Only the face of a sputtering target should be eroded, not its rim or the live cathode behind it. Design the earthed screen that prevents a discharge there.

Heights are from the underside of the chamber's top plate. The cathode is a cylinder of 203.2 mm that comes down through a 209.6 mm hole; the target's face is at -48.35 mm. Earthed metal must follow it at 3.2 mm, within 0.3, down its side and round its lower edge, and overlap the outer few millimetres of the face.

A turning shutter passes at -61 mm. Strips on the plate's underside come within 123 mm of the cathode's axis.

Argon plasma, high vacuum, and a magnet field that must not be disturbed. Film builds up on the screen, so it has to come off from below for blasting. We make 100 a year, and there is no money for a press die.

What's wanted is a thin cup with a hole in its floor and a flange at the top. Spinning makes that from one sheet over a simple former, without a die; afterwards the mouth is bored out and the flange drilled. 304 disturbs the magnets' field little, and stands blasting.

The cup is 209.6 mm inside, which gives 3.2 mm to the cathode, and 53 mm deep. The flange's bend leaves more; to be tested. With 1.5 mm of sheet, its floor lies 3.15 mm from the target's face. The corner between them has an inside radius of 3 mm, so the gap stays the same round the target's edge. A sharp corner would open it to 4.5 mm.

The mouth is 196 mm across and covers 3.6 mm of the target's rim. Below, 8 mm remain to the shutter.

The flange is 244 mm across and just passes the strips. Three screws on a 232 mm circle hold it from below.

The model, in CadQuery:

```python
"""Dark space shield. Its lip covers the target's rim."""

import cadquery as cq

CLEAR = {3: 3.4, 4: 4.5, 5: 5.5, 6: 6.6, 8: 9, 10: 11, 12: 13.5, 16: 17.5}

DARK_SPACE = 3.2
TARGET_D = 203.2
CATHODE_HOLE = TARGET_D + 2 * DARK_SPACE
SHIELD_SCREWS = 3
SHIELD_SCREW_CIRCLE = 232
SHIELD_DROP = 53
SHIELD_T = 1.5
SHIELD_MOUTH = TARGET_D - 7.2
SHIELD_FLANGE_R = 122
SHIELD_CORNER = 3

r, t, low = CATHODE_HOLE / 2, SHIELD_T, -SHIELD_DROP
inner, outer = SHIELD_CORNER, SHIELD_CORNER + t

shield = (
    cq.Workplane("XZ")
    .moveTo(SHIELD_MOUTH / 2, low)
    .lineTo(r + t - outer, low)
    .tangentArcPoint((outer, outer), relative=True)
    .lineTo(r + t, -t - inner)
    .tangentArcPoint((inner, inner), relative=True)
    .lineTo(SHIELD_FLANGE_R, -t)
    .lineTo(SHIELD_FLANGE_R, 0)
    .lineTo(r + outer, 0)
    .tangentArcPoint((-outer, -outer), relative=True)
    .lineTo(r, low + t + inner)
    .tangentArcPoint((-inner, -inner), relative=True)
    .lineTo(SHIELD_MOUTH / 2, low + t)
    .close()
    .revolve(360, (0, 0, 0), (0, 1, 0))
)

screw_holes = (
    cq.Workplane("XY")
    .polarArray(SHIELD_SCREW_CIRCLE / 2, 0, 360, SHIELD_SCREWS)
    .circle(CLEAR[4] / 2)
    .extrude(-t)
)

result = shield.cut(screw_holes)
```
